- Visible cover between a robot's elbow and its forearm sleeve. Guests can touch it.
- Datum: the elbow axis, along y; the forearm hangs down.
- Servo inside: 32 mm fore and aft, 40 mm along the axis. It stays with the upper arm while this cover turns round it by 0 to 90°.
- Steel fork that carries the forearm: cheeks 30 mm wide, outer faces at y = ±25.5, screw heads to ±27.2, underside 39 mm below the axis. A 16 mm rod runs down from it.
- Forearm sleeve: rounded outline about 57 × 62 mm, starting 42 mm below the axis. More than 15 mm from the middle, in front and behind, its top steps down to 47 mm below the axis and falls from there at 35°. The cover is joined to it before both slide up over rod and fork.
- The upper arm's cuff ends 31 mm above the axis, bevelled 35° in front and behind from 13 mm off the middle. Its tongue, 36 mm wide along the axis, runs down round the servo between this cover's cheeks: 38 mm fore and aft, with a round end of 27 mm radius about the axis. Aim for 25 mm of finger room in the bent elbow.
- No load but touch. 200 a year.

At 200 a year, a shape with cheeks, a cuff and a pocket would need a costly mould with slides. I sinter it in PA12, then sand and paint it.

The cuff lies over the sleeve and is bonded there with a 0.15 mm glue line. Its lower edge slants at 22°.

Two round cheeks, 27 mm in radius, hide the fork. A pocket 30.6 mm wide, open at the top, lets the fork enter as the cover slides up; 2 mm of wall remains outside it. Beside the pocket the cheeks come in to y = ±21.2, which leaves 1.2 mm to the servo.

Finger room shapes the rest. The cuff's top is cut back at 35° in front and behind. I estimate 27 mm between the cuffs' edges at 90°, but 23 mm deeper in the crook, against the upper cuff's tongue, and only 19 mm for a fingertip beside the tongue, against a cheek: 6 mm short of the aim. It is worst at the tongue's root: at 90° the tongue's side, 19 mm off its middle, stands only 12 mm from the pocket's wall, whose top lies 31 mm below the axis. Cutting the upper cuff back further would not open that place.

So the elbow must stop at 77°, which misses the 90° asked for. A 25 mm finger against the round ends has its middle 27 + 12.5 = 39.5 mm from the axis. To fit between the tongue's side and the cheeks' side, 17.8 mm off their middle, it needs arcsin((19 + 12.5) / 39.5) + arcsin((17.8 + 12.5) / 39.5) = 103° between upper arm and forearm. That leaves 180 − 103 = 77° of bend. I ask the designer of the elbow's control to set this limit.

This cover can't cure the miss alone. Round ends of 31.5 mm radius would hold the finger far enough out at 90°, but such cheeks would cut 0.5 mm into the upper cuff and strike the two metal strips that hold the servo, which also end 31 mm above the axis. With 27 mm they clear both by 4 mm. The lead engineer must choose: keep the stop at 77°, or have these pieces changed together for 90°:
- This cover: cheeks of 31.5 mm radius.
- Upper cuff: a tongue with a round end of 31.5 mm radius, and the whole cuff with its bevels 3 mm higher. The upper arm's shells end 3 mm higher too.
- Strips: ends hollowed to 32.5 mm radius about the axis.
- Fork: button heads on the two M4 screws that hold the rod. Cap heads would leave the larger tongue 0.5 mm; these leave 2.3 mm.

With all of these I estimate 26 mm in the crook at 90°. Until they are made together, the cheeks stay at 27 mm and the elbow stops at 77°.

A 3 mm floor with a 16.5 mm hole lies round the rod under the fork.

CAD program (CadQuery, mm):

```python
"""Lower elbow cover. Two cheeks over the forearm's fork, and a cuff for its sleeve; its origin is the elbow."""

import math
import cadquery as cq

FORE = [(-245, -23, 23, 23.5, 2.6, 2.6), (-170, -26.2, 26.2, 27.3, 2.8, 2.8), (-90, -28.5, 28.5, 31, 3.1, 3.1), (-25, -28.5, 28.5, 31, 3.1, 3.1)]  # z from the elbow
CUFF_FOOT = -66
CUFF_SLANT = 22
CROOK_BEVEL = 35
CROOK_LOW = (17.8, -46)
ELBOW_GAP = 31
PRINTED = 2.5
BOND = 0.15
T30 = 3.04
SERVO = {"roll": (40, 50, 18, 38, 3), "elbow": (32, 40, 12, 42, 2.5)}  # width, thickness, nose, tail, horn
ELBOW_R = 27
FORK_FOOT = -36
ROD_D = 16


def fair(rows):
    """A curve through the rows that never overshoots them, as a function from 0 to 1."""
    steps = [math.hypot(b[0] - a[0], max(abs(v - u) for u, v in zip(a[1:4], b[1:4]))) for a, b in zip(rows, rows[1:])]
    rates = [[(v - u) / h for u, v in zip(a, b)] for a, b, h in zip(rows, rows[1:], steps)]
    slopes = [rates[0], *([2 * p * q / (p + q) if p * q > 0 else 0 for p, q in zip(a, b)] for a, b in zip(rates, rates[1:])), rates[-1]]

    def row(part):
        s, k = part * sum(steps), 0
        while k < len(steps) - 1 and s > steps[k]:
            s, k = s - steps[k], k + 1
        t, h = s / steps[k], steps[k]
        return [(1 + 2 * t) * (1 - t) ** 2 * a + t * (1 - t) ** 2 * h * p + t * t * (3 - 2 * t) * b + t * t * (t - 1) * h * q
                for a, b, p, q in zip(rows[k], rows[k + 1], slopes[k], slopes[k + 1])]
    return row


def oval(row, turn):
    """A point of one row's outline."""
    z, front, rear, half, n_front, n_rear = row
    c, s = math.cos(turn), math.sin(turn)
    n = n_rear if c > 0 else n_front
    r = (abs(c) ** n + abs(s) ** n) ** (-1 / n)
    return cq.Vector((rear if c > 0 else -front) * r * c, half * r * s, z)


def hull(rows, wall=0, rings=24, points=40):
    """The smooth solid through the rows; with a wall, the one that lies so far inside it."""
    row, wires = fair(rows), []
    for i in range(rings + 1):
        part, ring = i / rings, []
        for k in range(points):
            turn = 2 * math.pi * k / points
            round_way = oval(row(part), turn + 0.02) - oval(row(part), turn - 0.02)
            up_way = oval(row(part + 0.006), turn) - oval(row(part - 0.006), turn)
            ring.append(oval(row(part), turn) - round_way.cross(up_way).normalized() * wall)
        if i in (0, rings):
            level = sum(p.z for p in ring) / points
            ring = [cq.Vector(p.x, p.y, level) for p in ring]
        edge = cq.Edge.makeSpline(ring, periodic=True, parameters=list(range(points + 1)))
        wires.append(cq.Wire.assembleEdges([edge]))
    return cq.Workplane(obj=cq.Solid.makeLoft(wires))


def fore_body(wall=0):
    return hull(FORE, wall, rings=16, points=24)


def above(z):
    """A block that stands on the level z."""
    return cq.Workplane("XY", origin=(0, 0, z)).box(200, 200, 200, centered=(True, True, False))


def lower_crook(wall=0):
    """What is cut from the cuff's end in front and behind, from x outward."""
    x, z = CROOK_LOW
    bevel = math.radians(CROOK_BEVEL)
    near, far = x - wall, 80

    def low(at):
        return z - (wall + (at - x) * math.sin(bevel)) / math.cos(bevel)

    return (
        cq.Workplane("XZ")
        .polyline([(near, 0), (near, low(near)), (far, low(far)), (far, 0)])
        .close()
        .extrude(100, both=True)
        .mirror("YZ", union=True)
    )


FORK_IN = SERVO["elbow"][1] / 2 + SERVO["elbow"][4]
FORK_CHEEK_W, FORK_UNDER = 30, FORK_FOOT - T30
SLEEVE_TOP = FORK_UNDER - 3
ELBOW_PLAY = 1.2  # between the lower cover's cheeks and the servo

inside = SERVO["elbow"][1] / 2 + ELBOW_PLAY
cheeks = (
    cq.Workplane("XZ")
    .circle(ELBOW_R)
    .extrude(FORK_IN + 7, both=True)
    .union(
        cq.Workplane("XZ")
        .center(0, -(ELBOW_GAP + 1) / 2)
        .rect(2 * CROOK_LOW[0], ELBOW_GAP + 1)
        .extrude(FORK_IN + 7, both=True)
    )
    .cut(cq.Workplane("XY").box(200, 2 * inside, 200))
)

sleeve = fore_body(-BOND).cut(above(SLEEVE_TOP)).cut(lower_crook(PRINTED))
cuff_side = above(0).rotate((0, 0, 0), (1, 0, 0), -CUFF_SLANT).translate((0, 0, CUFF_FOOT))
fork = (
    cq.Workplane("XY", origin=(0, 0, FORK_UNDER))
    .box(FORK_CHEEK_W + 0.6, 2 * (FORK_IN + 5), 40 - FORK_UNDER, centered=(True, True, False))
)
rod = cq.Workplane("XY").circle((ROD_D + 0.5) / 2).extrude(-60)

cover = (
    fore_body(-2)
    .intersect(cuff_side)
    .cut(above(-ELBOW_GAP))
    .cut(lower_crook())
    .cut(sleeve)
    .union(cheeks)
    .cut(fork)
    .cut(rod)
)

result = cover
```
